Design the pane for the back of a fabric trailer hood, through which one can see the load. It is sewn to the inside of the cloth.

The opening is 440 mm wide and 242 mm high, with corners of 40 mm radius. The cloth round it is flat for only about 20 mm above and below the opening; beyond that it bends. Inside, two frame tubes stand 482 mm apart, centred on the opening, and the pane must not touch them.

It carries no load except wind and the pull of the stretched cloth. It must stay clear in sun and rain, and give when the hood is folded or pushed. Quantity: 20 a year.

A stiff sheet would crack at its stitches when the hood is pushed, so this is a film, cut flat: UV-stabilised clear soft PVC, 0.5 mm thick, as in the windows of tents and boat hoods.

Plain PET film would miss two needs. It yellows and turns brittle in the sun, and a tight fold creases it for good: round a radius of 2 mm its skin stretches by 0.25 / 2.25 = 11%, and PET springs back from only about 3%. Soft PVC can stretch to more than twice its length before it tears, and comes back from such a fold. In hard frost it stiffens and can crack, so the hood must not be folded then.

Its outline is the opening plus an 8 mm seam allowance all round: 456 mm wide and about 258 mm high. The corner radius grows with it, from 40 to 48 mm, so the seam keeps the same width round the corners.

The allowance is checked against both limits. Above and below, 8 mm stays inside the 20 mm of flat cloth, so the film is not forced into the bends. At the sides, 13 mm remain to each frame tube. There are no punched holes; the needle makes its own.

The part in build123d (millimetres):

```python
"""Rear window, drawn flat: X runs up the pane from the middle of the opening's lower edge, Y across it, Z out of the hood."""

import math
from build123d import *

FILM = 0.5  # UV-stabilised clear soft PVC
HOOD_BEND = 130
HOOD = [(-312, 402), (-340, 527, 80), (-298, 612, 150), (-248, 1052, HOOD_BEND), (120, 1004, HOOD_BEND), (352, 938, HOOD_BEND), (672, 288, 50), (665, 245)]
PANE_LAP = 8  # seam allowance of the films
BACK_PANE_Z, BACK_PANE_HALF = (660, 900), 220


def turns(points, radii):
    """For each inner corner of a polyline: where its rounding begins, its middle, where it ends, and the angle turned."""
    out = []
    for a, b, c, r in zip(points, points[1:], points[2:], radii):
        u, v = (b - a).normalized(), (c - b).normalized()
        angle = math.acos(max(-1, min(1, u.dot(v))))
        reach = r * math.tan(angle / 2)
        middle = b + (v - u).normalized() * r * (1 / math.cos(angle / 2) - 1) if r else b
        out.append((b - u * reach, middle, b + v * reach, math.degrees(angle)))
    return out


def path(points, radii):
    """A wire of lines and tangent arcs."""
    points, edges = [Vector(p) for p in points], []
    here = points[0]
    for start, middle, end, _ in turns(points, radii):
        if (start - here).length > 1e-6:
            edges.append(Edge.make_line(here, start))
        if (end - start).length > 1e-6:
            edges.append(Edge.make_three_point_arc(start, middle, end))
        here = end
    return Wire([*edges, Edge.make_line(here, points[-1])] if (points[-1] - here).length > 1e-6 else edges)


def radius(corner):
    return corner[2] if len(corner) > 2 else 0


def outline(corners):
    """A face from its corners (u, v, radius)."""
    points = [Vector(c[0], c[1]) for c in corners]
    start = turns([points[-1], points[0], points[1]], [radius(corners[0])])[0][2]
    face = Face(path([start, *points[1:], points[0], start] if radius(corners[0]) else [*points, start], [radius(c) for c in [*corners[1:], corners[0]]]))
    return face if face.normal_at().Z > 0 else -face


def shifted(corners, by, closed=False):
    """The same corners, moved sideways to the left of their direction."""
    points, out = [Vector(c[0], c[1]) for c in corners], []
    for k, p in enumerate(points):
        u = (p - points[k - 1]).normalized() if k or closed else (points[1] - p).normalized()
        v = (points[(k + 1) % len(points)] - p).normalized() if k < len(points) - 1 or closed else u
        q = p + Vector(-u.Y - v.Y, u.X + v.X) * by / (1 + u.dot(v))
        r = radius(corners[k])
        out.append((q.X, q.Y, max(r - math.copysign(1, u.cross(v).Z) * by, 0) if r else 0))
    return out


def crossing(a, b, c, d):
    """Where the line from a to b meets that from c to d."""
    u, v, w = Vector(b[0] - a[0], b[1] - a[1]), Vector(d[0] - c[0], d[1] - c[1]), Vector(c[0] - a[0], c[1] - a[1])
    t = w.cross(v).Z / u.cross(v).Z
    return a[0] + t * u.X, a[1] + t * u.Y


def at_height(a, b, z):
    return crossing(a, b, (0, z), (1, z))


def hood_plane(a, b, z):
    """The outside of the hood's straight run from a to b, at height z; its X runs with the outline, its Y to the left."""
    x = at_height(a, b, z)[0]
    return Plane(origin=(x, 0, z), x_dir=(b[0] - a[0], 0, b[1] - a[1]), z_dir=(a[1] - b[1], 0, b[0] - a[0]))


BACK = hood_plane(HOOD[2], HOOD[3], BACK_PANE_Z[0])
BACK_L = (hood_plane(HOOD[2], HOOD[3], BACK_PANE_Z[1]).origin - BACK.origin).length
BACK_PANE = [(0, -BACK_PANE_HALF, 40), (BACK_L, -BACK_PANE_HALF, 40), (BACK_L, BACK_PANE_HALF, 40), (0, BACK_PANE_HALF, 40)]
face = outline(shifted(BACK_PANE, -PANE_LAP, closed=True))
thickness = FILM

with BuildPart() as piece:
    extrude(face, amount=thickness, dir=(0, 0, 1))

result = piece.part
```
